The gearmotor on top of a lifter's girder needs a cover that service staff can take off. Heights are from the girder's top, widths from its middle, lengths from the centre plate's face.

1. Two end walls carry it, at 0 to 4 and 481 to 485 mm. Their edges are 413 mm out up to 601 mm, then bevel to 383 mm out at 631 mm.
2. The next cover begins at 485.5 mm.
3. In front a fixed panel reaches up to -139 mm, set behind the cover's face. At the rear a cabinet roof lies at 308 mm.
4. M8 threads wait at lengths 19 and 466 mm: in front at -120 and 368 mm, at the rear at 368 mm.
5. The motor's top is at 606 mm.
6. Two people on a platform must lift it off, so at most 20 kg.
7. Scale and dust fall from above.

Dust from above rules out a seam in the roof, so front, top and rear are one sheet, folded over the walls. It follows their edges with four 45 degree bends and clears the motor by 25 mm.

In 2 mm DC01 it weighs 1,891 x 485 x 2 mm x 7.85 g/cm³ = 14.4 kg. At 3 mm it would be 21.6 kg, over the limit. The bevels and the end walls stiffen the 2 mm sheet enough.

The front goes down to -149 mm and laps the fixed panel by 10 mm. The rear stops 3 mm above the cabinet's roof, so the cover never stands on it and scrapes the paint. Lengthwise it starts 0.5 mm from the centre plate and ends flush with the outer wall.

Six 10 mm holes take the M8 screws with 1 mm of play all round, to make up for the welded walls. It is laser cut, then folded with a 2 mm inside radius, and needs no tool of its own.

The part in CadQuery (millimetres):

```python
"""Drive cover.

x is the width from the girder's middle, with the front toward -x. y is the height, and the girder's top lies at y = 1692.
z is the length, and the centre plate's face lies at z = 230.
"""

import math
import cadquery as cq

GAP = 0.5
CENTRE_IN, CENTRE_T = 205, 25
CENTRE_OUT = CENTRE_IN + CENTRE_T
COVER_T = 2
COVER_R = 2
LUG = 30
HOUSE_END, HOUSE_HALF, HOUSE_TOP, HOUSE_BEVEL, HOUSE_SEAM, HOUSE_T = 715, 413, 2323, 30, 1543, 4
HOUSE_SCREW_X = (CENTRE_OUT + HOUSE_T + LUG / 2, HOUSE_END - HOUSE_T - LUG / 2)
HOUSE_SCREWS = [(y, x) for x in HOUSE_SCREW_X for y in (1572, 2060)]
HOOD_TOP = 2000

EAVES = HOUSE_TOP - HOUSE_BEVEL
RIDGE = HOUSE_HALF - HOUSE_BEVEL
OUT_HALF, OUT_TOP = HOUSE_HALF + COVER_T, HOUSE_TOP + COVER_T
MITRE = COVER_T * math.tan(math.radians(22.5))

# The bent sheet, with sharp corners: along the inside, then back along the outside
cover = (
    cq.Workplane("XY", origin=(0, 0, CENTRE_OUT + GAP))
    .polyline([
        (-HOUSE_HALF, HOUSE_SEAM),
        (-HOUSE_HALF, EAVES),
        (-RIDGE, HOUSE_TOP),
        (RIDGE, HOUSE_TOP),
        (HOUSE_HALF, EAVES),
        (HOUSE_HALF, HOOD_TOP + 3),
        (OUT_HALF, HOOD_TOP + 3),
        (OUT_HALF, EAVES + MITRE),
        (RIDGE + MITRE, OUT_TOP),
        (-RIDGE - MITRE, OUT_TOP),
        (-OUT_HALF, EAVES + MITRE),
        (-OUT_HALF, HOUSE_SEAM),
    ])
    .close()
    .extrude(HOUSE_END - CENTRE_OUT - GAP)
)


def is_outside(edge):
    """Whether an edge lies on the outside of the sheet."""
    at = edge.Center()
    return abs(at.x) > HOUSE_HALF + COVER_T / 2 or at.y > HOUSE_TOP + COVER_T / 2


# Bends, inside and outside
cover = (
    cover.edges("|Z")
    .filter(lambda e: e.Center().y > EAVES - 1 and not is_outside(e))
    .fillet(COVER_R)
)
cover = (
    cover.edges("|Z")
    .filter(lambda e: e.Center().y > EAVES - 1 and is_outside(e))
    .fillet(COVER_R + COVER_T)
)

# Holes in the cover's upright faces; the lower ones pass below the short side
holes = (
    cq.Workplane("YZ")
    .pushPoints(HOUSE_SCREWS)
    .circle(10 / 2)
    .extrude(OUT_HALF + 1, both=True)
)

result = cover.cut(holes)
```
